- Holds one end of each of a mecanum wheel's twelve rollers.
- Datum: the face toward the rollers, z = 0; wheel axis.
- Rollers: axes 77 mm from the wheel's axis, at 45° to it, 30° apart from 0°, their middles at z = -23.5. Seen from +z, each leans clockwise toward the plate. Each is 26 mm thick at the middle, 19.3 mm at the ends and 65 mm long. An 8 mm steel cap ends 38 mm from its middle; an M4 screw runs through, with a 7 mm head or nut. Rollers must come out radially.
- Hub: flange 124 mm across and 4 mm thick from z = 0, dome 105 mm. On a 117 mm circle: six M4 from 15°, six M3 heads (5.5 mm) from 45°, a 3 mm dowel at 60°.
- Cover: four M5 studs, 6 mm long, on a 130 mm circle from 30°.
- The floor passes at 90 mm radius.
- Peak load 1.1 kN a roller end. 800 a year.

Each roller needs a seat square to its own axis, at 45° to the plate. Square V-notches give this: one wall lies across the roller, the other along it. Milled into both faces of a ring 12.5 mm thick, they leave a zigzag rim with tabs 5 mm thick. The ring is first turned from aluminium tube, 171 mm outside, 4.5 mm clear of the floor.

In each tab a pocket 8.1 mm wide and 1.5 mm deep takes the roller's cap. It is open to the rim, so the roller lifts out once its screw is gone. The load pushes the cap against the closed side, at about 1,100 / (8 × 1.27) = 108 MPa. A tilted indexing table keeps all twelve pockets alike.

A recess centres the plate on the hub's flange. Counterbores sink the M4 heads, through holes clear the M3 heads, and four M5 threads take the cover's studs.

CAD program (CadQuery, mm):

```python
"""Roller plate."""

import math
import cadquery as cq

WHEEL_D = 180
ROLLERS, ROLLER_SKEW = 12, 45
ROLLER_D = 26
ROLLER_R = (WHEEL_D - ROLLER_D) / 2  # wheel axis to roller axis
TAB_IN, TAB_OUT = 36.5, 41.5  # faces of a plate's tab, along the roller from its middle
SPACER_D = 8
SEAT_W = SPACER_D + 0.1
SEAT_DEEP = 1.5
ROLLER_HOLE = 4.3
PLATE_D, PLATE_T, PLATE_AT = 171, 12.5, 23.5
PLATE_BORE = 106
ROLLER_NOTCH_SIDE, NUT_NOTCH_SIDE = 12.3, 5.6  # roller axis to the side wall of each notch
NOTCH_ROOT = 1
NOTCH_START = 72.5  # where a notch runs out
COVER_SCREW_PCD = 130
COVER_SCREW_TURN = 30
STANDOFF_THREAD_DEEP = 7.5
DRUM_D = 124
DRUM_PCD = 117
PLATE_SCREW_TURN, CAP_SCREW_TURN, DOWEL_TURN = 15, 45, 60
PLATE_HOLE, PLATE_HEAD_D, PLATE_HEAD_DEEP = 4.5, 7.5, 4.5
CAP_HEAD_D = 6.5
DOWEL_SLIP = 3.1
CAP_FLANGE = 4


def polar(r, angle):
    return r * math.cos(math.radians(angle)), r * math.sin(math.radians(angle))


PITCH = {3: 0.5, 4: 0.7, 5: 0.8, 8: 1.25}
ROLLER_AXIS = cq.Location((0, 0, -PLATE_AT)) * cq.Location((ROLLER_R, 0, 0), (1, 0, 0), ROLLER_SKEW)
ROLLER_NOTCH_APEX = (ROLLER_AXIS * cq.Location((0, ROLLER_NOTCH_SIDE, TAB_IN))).toTuple()[0]
NUT_NOTCH_APEX = (ROLLER_AXIS * cq.Location((0, -NUT_NOTCH_SIDE, TAB_OUT))).toTuple()[0]


def notch():
    """The room of a square V-notch: apex on the X axis, open toward +Z, running out in a cone at x = 0."""
    vee = (
        cq.Workplane("YZ")
        .polyline([(0, 0), (PLATE_T, PLATE_T), (-PLATE_T, PLATE_T)])
        .close()
        .extrude(PLATE_D / 2 - NOTCH_START)
        .edges("<Z")
        .fillet(NOTCH_ROOT)
    )
    root_z = NOTCH_ROOT * math.sqrt(2)  # centre of the root's radius
    mid_y, mid_z = polar(NOTCH_ROOT, -67.5)
    end_y, end_z = polar(NOTCH_ROOT, -45)
    run_out = (
        cq.Workplane("YZ")
        .moveTo(0, root_z - NOTCH_ROOT)
        .threePointArc((mid_y, root_z + mid_z), (end_y, root_z + end_z))
        .lineTo(PLATE_T, PLATE_T)
        .lineTo(0, PLATE_T)
        .close()
        .revolve(180, (0, 0), (0, 1))
    )
    return vee.union(run_out)


def roller_seat():
    """The room of a tab's pocket and hole, about the roller's axis."""
    pocket = (
        cq.Workplane(origin=(SEAT_W, 0, TAB_IN + SEAT_DEEP))
        .slot2D(3 * SEAT_W, SEAT_W)
        .extrude(-SEAT_DEEP - 0.5)
    )
    hole = cq.Workplane(origin=(0, 0, TAB_IN)).circle(ROLLER_HOLE / 2).extrude(TAB_OUT - TAB_IN + 0.5)
    return pocket.union(hole)


room, seat = notch().val(), roller_seat().val()

plate = (
    cq.Workplane()
    .circle(PLATE_D / 2)
    .circle(PLATE_BORE / 2)
    .extrude(PLATE_T)
    .cut(cq.Workplane().circle(DRUM_D / 2).extrude(CAP_FLANGE))
)
plate = plate.edges(cq.selectors.RadiusNthSelector(-1)).chamfer(0.3)
plate = plate.edges(cq.selectors.RadiusNthSelector(0)).chamfer(0.5)
plate = plate.faces("<Z").edges(cq.selectors.RadiusNthSelector(0)).chamfer(0.5)

cutters = [
    room.moved(cq.Location((NOTCH_START, NUT_NOTCH_APEX[1], NUT_NOTCH_APEX[2]))),
    room.moved(cq.Location((NOTCH_START, ROLLER_NOTCH_APEX[1], ROLLER_NOTCH_APEX[2]), (1, 0, 0), 180)),
    seat.moved(ROLLER_AXIS),
]
for cutter in cutters:
    for i in range(ROLLERS):
        plate = plate.cut(cq.Workplane(obj=cutter).rotate((0, 0, 0), (0, 0, 1), i * 360 / ROLLERS))

plate = (
    plate.copyWorkplane(cq.Workplane(origin=(0, 0, PLATE_T)))
    .polarArray(DRUM_PCD / 2, PLATE_SCREW_TURN, 360, 6)
    .cboreHole(PLATE_HOLE, PLATE_HEAD_D, PLATE_HEAD_DEEP)
    .polarArray(DRUM_PCD / 2, CAP_SCREW_TURN, 360, 6)  # room for the hub's M3 heads
    .hole(CAP_HEAD_D)
    .polarArray(COVER_SCREW_PCD / 2, COVER_SCREW_TURN, 360, 4)  # M5 for the cover's studs
    .cboreHole(5 - PITCH[5], 5, STANDOFF_THREAD_DEEP)
    .pushPoints([polar(DRUM_PCD / 2, DOWEL_TURN)])
    .hole(DOWEL_SLIP)
)

result = plate
```
